Robot modules join face to face with a twist. Design the sprung button that stops them turning back. Heights are from the mating plane, radii from the twist axis.

- Your guide is a 5.6 mm bore at radius 17.6, floor at -10.8. A slot, 2.9 mm wide, runs inward from it to radius 10.15, from -2.5 down to -7. Outward from the guide, a recess 4.8 mm wide leaves you room down to -4.2, as far as radius 23.7.
- A spring, 3.2 mm thick and 9.5 mm long, stands on the floor and pushes with 3.6 N.
- Your own module's metal plate, from -2.5 to 0, ends at radius 12 there. On one side of you its rim goes on to 14.35. It must keep you from falling out.
- The mate's plate, from 0 up, has such a rim on your other side, with a face at 15°. Take up all play there. Twist: 1.1 N m.
- A child's fingertip presses you down 1.8 mm to release. The next module's rim ends at radius 17.5.

Thousands of strokes, no grease. 55,000 a year.

The button slides dry on metal and ABS, so I mould it in acetal.

A 5.4 mm stem runs in the guide, hollow from below for the spring. From it a nose reaches inward to radius 12.15 and stands 1.3 mm above the plane. Its flank leans 15° and wedges against the mate's plate, so there is no play. Twist presses on it with 1.1 / 0.01325 = 83 N, or 6 MPa in shear over 2.5 x 5.45 mm. The wedge stays put if friction on flank and back exceeds tan 7.5° = 0.13; that needs a test.

A toe below reaches on to radius 10.75, under the button's own plate, and keeps it in. Wedged home it lies 0.6 mm under that plate, so the nose can still rise as parts wear. The gate is on the toe's end, which slides on nothing.

For the finger, a ledge 4.4 mm wide runs out to radius 23.5, 6 mm past the next rim.

The model, in build123d:

```python
"""Lock button."""

import math
from functools import cache
from build123d import *

DRAFT = 0.6
GAP = 2.5
CLAW_IN = 14.4
LOCK_X = 17.6
LOCK_D = 5.4
LOCK_TOP = 0.6
LOCK_LOW = -9
BLADE_LOW = -5.1
LOCK_TRAVEL = 1.8
THUMB_W, THUMB_END, THUMB_LOW, THUMB_T = 4.4, 23.5, -2.3, 1.1  # the button's ledge, which a fingertip reaches past the next module's rim
NOSE_IN, NOSE_BACK, NOSE_TOP, NOSE_TOE = 12.15, 1.1, 1.3, 10.75
WEDGE, WEDGE_SPARE = 15, 0.6  # the nose's flank wedges against the mate's plate, and can rise this much more to take up scatter
LOCK_SPRING_D = 3.2
LOCK_SPRING_L = 9.5
LOCK_FLOOR, TOE_TOP = LOCK_LOW - LOCK_TRAVEL, -GAP - WEDGE_SPARE
CUT = Mode.SUBTRACT
RIGHT = Plane.YZ
FRONT = Plane.XZ


def lean(height, angle=DRAFT):
    return abs(height) * math.tan(math.radians(angle))


def drafted(figure, z0, z1, mode=Mode.ADD, on=Plane.XY, angle=DRAFT):
    """A prism of what figure() draws, full size at z0 and narrower toward z1."""
    root = Plane(on.offset(z0).origin, z_dir=on.z_dir * math.copysign(1, z1 - z0))
    with BuildSketch(on.offset(z0)) as sketch:
        figure()
    with BuildPart() as prism:
        extrude(sketch.sketch, abs(z1 - z0), dir=root.z_dir)
        if angle:
            draft(prism.faces() - prism.faces().filter_by(root), root, angle)
    add(prism.part, mode=mode)


def oblong(x0, x1, y0, y1, mode=Mode.ADD):
    with Locations(((x0 + x1) / 2, (y0 + y1) / 2)):
        Rectangle(abs(x1 - x0), abs(y1 - y0), mode=mode)


def rib(x0, x1, y0, y1, z0, z1, mode=Mode.ADD, on=Plane.XY, angle=DRAFT):
    drafted(lambda: oblong(x0, x1, y0, y1), z0, z1, mode, on, angle)


def peg(d, z0, z1, spots=((0, 0),), mode=Mode.ADD, on=Plane.XY, angle=0):
    """Round bosses, of diameter d at z0; with an angle they narrow toward z1."""
    radii = (d / 2, d / 2 - lean(z1 - z0, angle))[:: 1 if z1 > z0 else -1]
    with Locations(*[on.location * Pos(x, y, (z0 + z1) / 2) for x, y in spots]):
        if angle:
            Cone(*radii, abs(z1 - z0), mode=mode)
        else:
            Cylinder(d / 2, abs(z1 - z0), mode=mode)


def bore(d, z0, z1, spots=((0, 0),), on=Plane.XY, angle=0):
    peg(d, z0, z1, spots, CUT, on, angle)


def wedge_y(z):
    """The flank of the lock button's nose, and of the other plate, at this height."""
    return -NOSE_BACK - (NOSE_TOP - z) * math.tan(math.radians(WEDGE))


def thumb(grow=0):
    """The lock button's ledge seen from above."""
    with Locations(((LOCK_X + THUMB_END) / 2, 0)):
        SlotOverall(THUMB_END - LOCK_X + 2 * grow, THUMB_W + 2 * grow)


@cache
def make_lock_button():
    """Drawn wedged home. Without a mate it rises until its toe meets its own plate."""
    spot, flank = [(LOCK_X, 0)], wedge_y(-WEDGE_SPARE)
    with BuildPart() as button:
        rib(NOSE_TOE, LOCK_X, flank - 0.03, NOSE_BACK + 0.02, TOE_TOP, BLADE_LOW)
        with BuildSketch(RIGHT.offset(NOSE_IN)):
            back = NOSE_BACK + 0.02
            Polygon((back, TOE_TOP), (back - lean(NOSE_TOP - TOE_TOP), NOSE_TOP), (wedge_y(NOSE_TOP), NOSE_TOP), (flank, -WEDGE_SPARE), (flank - 0.03, TOE_TOP), align=None)
        extrude(amount=LOCK_X - NOSE_IN)
        peg(LOCK_D, TOE_TOP, LOCK_TOP, spot, angle=DRAFT)
        peg(LOCK_D, TOE_TOP, LOCK_LOW, spot, angle=DRAFT)
        chamfer(button.edges().sort_by(Axis.Z)[0], 0.2)
        drafted(thumb, THUMB_LOW, LOCK_TOP)
        with BuildSketch(FRONT):  # the head, which falls toward the ledge's end
            Polygon((CLAW_IN, LOCK_TOP), (LOCK_X + 1.6, LOCK_TOP), (THUMB_END, THUMB_LOW + THUMB_T), (THUMB_END, GAP), (CLAW_IN, GAP), align=None)
        extrude(amount=LOCK_D, both=True, mode=CUT)
        bore(LOCK_SPRING_D + 0.4, LOCK_LOW, LOCK_FLOOR + LOCK_SPRING_L, spot, angle=DRAFT)
    return button.part


result = make_lock_button()
```
